Three planet pins in a gearbox need support at their rear ends, and the carrier needs a rear bearing. One plate does both. The datum is its front face, which lies on the carrier's posts.

- Pins: 8.02 mm, on a 36 mm circle at 0°, 120° and 240°, standing 5.3 mm behind the datum.
- Posts: M4 threads, 10.5 deep, on a 38 mm circle at 60°, 180° and 300°; 3 mm holes, 6 deep, on a 43 mm circle, 16° further round.
- Bearing: bore 50 mm, 7 wide, flush with the datum; the posts are its shoulder.
- A 22 mm hub turns through the middle at another speed.
- A fixed ring lies 7.7 mm behind the datum.

Each pin brings 833 N here, and 2,083 N in an emergency stop; the bearing brings 317 N. The plate must pass this on to the posts. We build 2,000 a year.

The plate is a turned ring of C45, 7 mm thick like the bearing, and its rim, turned to 50.01 mm, is the bearing's journal. The pin seats are jig-ground from that rim, so planets and bearing share a centre. They are 6 mm deep, 0.7 more than the pins reach, with 4.5 mm holes behind for knocking the pins out. A 24 mm bore clears the hub by 1 mm all round.

The pins bring 3 × 833 × 0.018 = 45 N m. Three M4 screws hold only about 28 N m by friction, so a 3 mm spring pin beside each carries the torque into the posts.

Only 0.7 mm is free behind the plate. The screw heads, 4 mm high, therefore sink 4.2 mm.

CAD program (OpenSCAD, mm):

```openscad
/*
Carrier plate.

z = 0 is the rear face; the datum, the front face, lies at z = 7. Angles run anticlockwise as seen from the front.
*/

$fn = 96;
eps = 0.01;

LEAD = 0.3;  // lead-in of small seats and holes
SEAT_FIT = 0.01;  // the interference of the bearing's ring on the rim
CLEAR = [[3, 3.4], [4, 4.5], [5, 5.3]];
COUNTERBORE = [[3, 6], [4, 7.5], [5, 9]];
MODULE = 0.8;
SUN_TEETH = 18;
PLANET_TEETH = 27;
PLANETS = 3;
ORBIT = MODULE * (SUN_TEETH + PLANET_TEETH) / 2;
CARRIER_BEARING = [50, 65, 7, 24, 3.97, 0.3];  // 6810-2Z C3, behind the planets: its outer ring floats in the gearbox's housing
PLATE_PIN = [3, 12];
SCREW = 4;
CARRIER_BORE = 24;
PIN_D = 8;
KNOCK_OUT_D = 4.5;
POST_PCD = 38;
POST_ANGLE = 180 / PLANETS;
POST_PIN_PCD = 43;
POST_PIN_ANGLE = POST_ANGLE + 16;  // a spring pin beside each screw takes the plate's share of the torque
PLATE_D = CARRIER_BEARING[0] + SEAT_FIT;  // its rim is the carrier bearing's journal, the posts its shoulder
PLATE_T = CARRIER_BEARING[2];
PLATE_PIN_IN = 6;
PLATE_SINK = 4.2;

// A round plate with a bore, all four edges chamfered.
module ring(d, bore, t, lead) {
    ro = d / 2;
    ri = bore / 2;
    rotate_extrude($fn = 360)
        polygon([
            [ri + lead, 0], [ro - lead, 0], [ro, lead], [ro, t - lead],
            [ro - lead, t], [ri + lead, t], [ri, t - lead], [ri, lead]
        ]);
}

// n copies, evenly spaced on a circle of radius r.
module polar(r, n, angle = 0) {
    for (i = [0 : n - 1])
        rotate([0, 0, angle + i * 360 / n])
            translate([r, 0, 0])
                children();
}

// The face from which holes go in: the front one, which looks toward +z, or with up=false the rear one.
module face_at(z, up = true) {
    translate([0, 0, z])
        rotate([up ? 0 : 180, 0, 0])
            children();
}

// A flat-bottomed hole below the origin, with a chamfered mouth.
module plain_hole(d, depth, mouth = 0) {
    translate([0, 0, -depth])
        cylinder(d = d, h = depth + eps);
    if (mouth > 0)
        translate([0, 0, -mouth])
            cylinder(r1 = d / 2, r2 = d / 2 + mouth + eps, h = mouth + eps);
}

difference() {
    ring(PLATE_D, CARRIER_BORE, PLATE_T, LEAD);

    polar(ORBIT, PLANETS) face_at(PLATE_T) {
        plain_hole(KNOCK_OUT_D, PLATE_T + eps);
        plain_hole(PIN_D, PLATE_PIN_IN, LEAD);
    }
    polar(POST_PIN_PCD / 2, PLANETS, POST_PIN_ANGLE) face_at(0, up = false)
        plain_hole(PLATE_PIN[0], PLATE_T + eps, LEAD);
    polar(POST_PCD / 2, PLANETS, POST_ANGLE) face_at(0, up = false) {
        plain_hole(lookup(SCREW, CLEAR), PLATE_T + eps);
        plain_hole(lookup(SCREW, COUNTERBORE), PLATE_SINK);
    }
}
```
